With this lever a gloved finger clamps or frees a pipette tip's piston. It rides on the piston's holder, which rises 50.8 mm. Sizes are from the pivot, with the holder lowest.

- Pivot: a 2.5 mm pin fixed in the holder, which is 11.2 mm wide.
- Stem: 6.5 mm across, axis 3 mm in front. Press it back between 5 and 10 mm below the pivot; it pushes out with up to 7 N.
- Leaf spring: 11 mm wide with a 5.8 mm slot. It acts on a 2.5 mm cross pin 11.5 mm from the pivot, 21° below level when shut. Opening takes 300 N mm and must need under 15 N.
- Body: from 20 mm up, a front wall from 17.2 to 19.7 mm, slot 9.4 mm wide. Two ribs, 7.2 to 8.4 mm in front and 8.4 mm off centre, end 7.4 mm below the pivot. Shut, the lever passes them; open 7 to 42°, it must block the holder within 3 mm, against 25 N.
- 15 to 40 °C, isopropanol wipes.
- 20,000 a year.

Besides clamping, the lever has to bar the holder's way up whenever it is open. Two ears do that. They are curved about the pivot at 12 mm radius and 19 mm wide overall, so each reaches 1.1 mm under its rib. Shut, they stand 1.2 mm behind the ribs. Their back ends start 1.2 mm behind the pivot, which keeps them under the ribs even at 42°. The holder then stops after 1.2 to 2.2 mm.

The body is a fork with cheeks about 2 mm thick, moulded in acetal, which runs well on a steel pin and stands isopropanol. The pivot hole is 2.7 mm, to turn freely; the cross pin's is 2.48 mm, to grip it.

A pad 4.9 mm wide passes through the leaf's slot. It is split, so two edges bear on the round stem, 1.1 mm either side of the middle, and centre it.

The handle is 8.4 mm wide for the 9.4 mm slot. A finger near its end acts about 39 mm from the pivot: 300 / 39 = 8 N to open. A slot cores it to walls of about 3 mm, against sink marks.

The part in FreeCAD (millimetres):

```python
"""Clamp lever. From its pivot."""

import FreeCAD as App
import Part
from FreeCAD import Vector
from math import cos, radians, sin, tan

DRAFT = 0.55  # degrees
PLAY = 0.2
STEM_D = 6.5
BAR_X = (4.2, 5.4)
HOLDER_W = 11.2
PIVOT_X = -3
CROSS_ARM = 11.5
OPEN = 42
FORK_W, FORK_X, FORK_Z, WEB_X, HANDLE_W = 16, 16.6, (-16.5, -5.5), 13.5, 8.4  # from the pivot
HANDLE = (((28.4, -31.4), 1.8), ((31.2, -25.4), 2), ((23.8, -18.8), 16), ((19.4, -5.5), 3.5))  # corners and their radii
EAR_R, EAR_T, EAR_W, EAR_BACK, EAR_GAP = 12, 1.8, 19, -1.2, 1.2  # the lever's ears, from the pivot
PIN_D = 2.5
TIGHT = 0.02
Y = Vector(0, 1, 0)


def polar(length, angle):
    return Vector(length * cos(radians(angle)), 0, length * sin(radians(angle)))


CROSS = polar(CROSS_ARM, -OPEN / 2)
LEAF_FORK_W = 5.8


def pad(x0, x1, width, z0, z1):
    """A block along x that narrows from x0 to x1."""
    sections = []
    for x, d in ((x0, 0), (x1, abs(x1 - x0) * tan(radians(DRAFT)))):
        y = width / 2 - d
        corners = [Vector(x, -y, z0 + d), Vector(x, y, z0 + d), Vector(x, y, z1 - d), Vector(x, -y, z1 - d)]
        sections.append(Part.makePolygon(corners + corners[:1]))
    return Part.makeLoft(sections, True, True)


def plate(points, width):
    """An outline in x and z, extruded to a width centred on the pivot."""
    corners = [Vector(x, -width / 2, z) for x, z in points]
    return Part.Face(Part.makePolygon(corners + corners[:1])).extrude(Vector(0, width, 0))


def inset(corners, distance):
    """The corners of a convex outline with its sides moved in."""
    moved = []
    for i, corner in enumerate(corners):
        before = (corner - corners[i - 1]).normalize()
        after = (corners[(i + 1) % len(corners)] - corner).normalize()
        moved.append(corner + (after - before) * (distance / before.cross(after).Length))
    return moved


def cylinder(radius, width, centre=Vector(0, 0, 0)):
    """A cylinder along y, centred on a point."""
    return Part.makeCylinder(radius, width, centre - Y * (width / 2), Y)


def lever_pockets():
    """The room between the cheeks, and the slot that splits the pad and cores the handle"""
    slot = plate([(-4, -5.4), (WEB_X, -5.7), (WEB_X + 0.5, -7.8), (17.6, -8.1), (21.8, -20), (28.6, -26.2), (27.8, -27.8), (-4, -28.4)], 4)
    slot = slot.common(pad(-4, 30, 2.4, -30, 0))
    return pad(-4, WEB_X, HOLDER_W + 0.65, FORK_Z[0] - 1, 5), slot


bottom, top = FORK_Z
between_cheeks, slot = lever_pockets()

handle = plate([(WEB_X, top), (WEB_X, bottom), (FORK_X, bottom)] + [point for point, _ in HANDLE], HANDLE_W)
for (x, z), radius in HANDLE:
    handle = handle.makeFillet(radius, [e for e in handle.Edges if (e.CenterOfMass - Vector(x, 0, z)).Length < 0.01])
handle = handle.makeFillet(1.6, [e for e in handle.Edges if abs(e.CenterOfMass.y) > HANDLE_W / 2 - 0.1 and e.CenterOfMass.x > FORK_X])

cheek = [(-2.9, -0.7), (EAR_BACK - 0.6, -EAR_R - EAR_T - 0.6), (5, bottom), (FORK_X, bottom), (FORK_X, top), (12.5, -1.6), (1, 2.8)]
cheek = [Vector(x, 0, z) for x, z in cheek]
half = FORK_W / 2
narrowing = half * tan(radians(DRAFT))
sections = []
for y, d in ((-half, narrowing), (0, 0), (half, narrowing)):
    corners = [corner + Y * y for corner in inset(cheek, d)]
    sections.append(Part.makePolygon(corners + corners[:1]))
lever = Part.makeLoft(sections, True, True)
bosses = []
for centre, radius in ((Vector(0, 0, 0), 3), (CROSS, 3.2)):
    bosses.append(Part.makeCone(radius - narrowing, radius, half, centre - Y * half, Y))
    bosses.append(Part.makeCone(radius, radius - narrowing, half, centre, Y))
lever = lever.multiFuse(bosses).removeSplitter()

# Unless the lever is shut, its ears stand under the body's ribs and the holder can't rise
ears = cylinder(EAR_R + EAR_T, EAR_W).cut(cylinder(EAR_R, EAR_W))
ears = ears.common(Part.makeBox(BAR_X[0] - EAR_GAP - PIVOT_X - EAR_BACK, EAR_W, 2 * EAR_R, Vector(EAR_BACK, -EAR_W / 2, -2 * EAR_R)))
lever = lever.fuse(ears).removeSplitter()
lever = lever.cut(between_cheeks)
lever = lever.fuse(handle).removeSplitter()
# A split pad presses the stem into its cradle
lever = lever.fuse(pad(WEB_X, (STEM_D**2 / 4 - 1.2) ** 0.5 - TIGHT - PIVOT_X, LEAF_FORK_W - 0.9, -10.3, -6)).removeSplitter()
lever = lever.cut(slot)
lever = lever.cut(cylinder((PIN_D + PLAY) / 2, FORK_W))
lever = lever.cut(cylinder((PIN_D - TIGHT) / 2, FORK_W, CROSS))

result = lever.removeSplitter()
Part.show(result)
```
